A removable cover, 610 x 780 x 12 mm with 40 mm corners, must lie flush in a 12 mm deck over a travel drive, and this piece holds it up inside a deck opening of 614 x 784 mm. From the opening's centre, six M10 countersunk screws hold the cover at 0 and 240 mm either way along the 610 side and 370 mm either way along the other; the drive's motor, 560 mm long in the 610 direction and 450 mm wide, must lift out between. Under the deck there is room for 328 mm either way from the opening's centre along the 610 side and 420 mm either way along the other, men step on the cover with 1.5 kN, and 20 are needed a year.

Flush means that the cover's seat is level with the deck's underside, so a flat frame fixed under the deck does it without a step or any milling. I cut it from 12 mm S355 plate.

Outside it is 650 x 820, which laps the deck by 18 all round for the weld. That leaves 3 to the limit on the 610 side and 10 on the other.

The window is 580 x 700. It passes the 560 motor with 10 at each end, so the motor has to go up straight. The cover rests on 15 along its long sides and on 40 at its two ends. All six screws are therefore at the ends, in the middle of the 40, in threads through the full 12. The frame is 60 wide there. The corners follow the cover's, with radii of 60 outside and 40 in the window.

The model, in build123d:

```python
"""Cover ledge."""

from build123d import *

SIDES = (-1, 1)
PLATE = 12
STOP_SCREW = (10, 55, 22.4)  # ISO 10642
COVER = (610, 780, 40)
COVER_WAY = (580, 700, 40)
LEDGE_LAP = 20
COVER_SCREW = (10, 25, STOP_SCREW[2])
COVER_SCREWS = [(k * 240, s * 370) for k in (-1, 0, 1) for s in SIDES]


def holes(points, d):
    with Locations(*points):
        Circle(d / 2, mode=Mode.SUBTRACT)


def window(at, size, r):
    with Locations(at):
        RectangleRounded(size[0], size[1], r, mode=Mode.SUBTRACT)


with BuildPart() as ledge:
    with BuildSketch():
        RectangleRounded(COVER[0] + 2 * LEDGE_LAP, COVER[1] + 2 * LEDGE_LAP, COVER[2] + LEDGE_LAP)
        window((0, 0), COVER_WAY[:2], COVER_WAY[2])
        holes(COVER_SCREWS, COVER_SCREW[0])
    extrude(amount=PLATE)

result = ledge.part
```
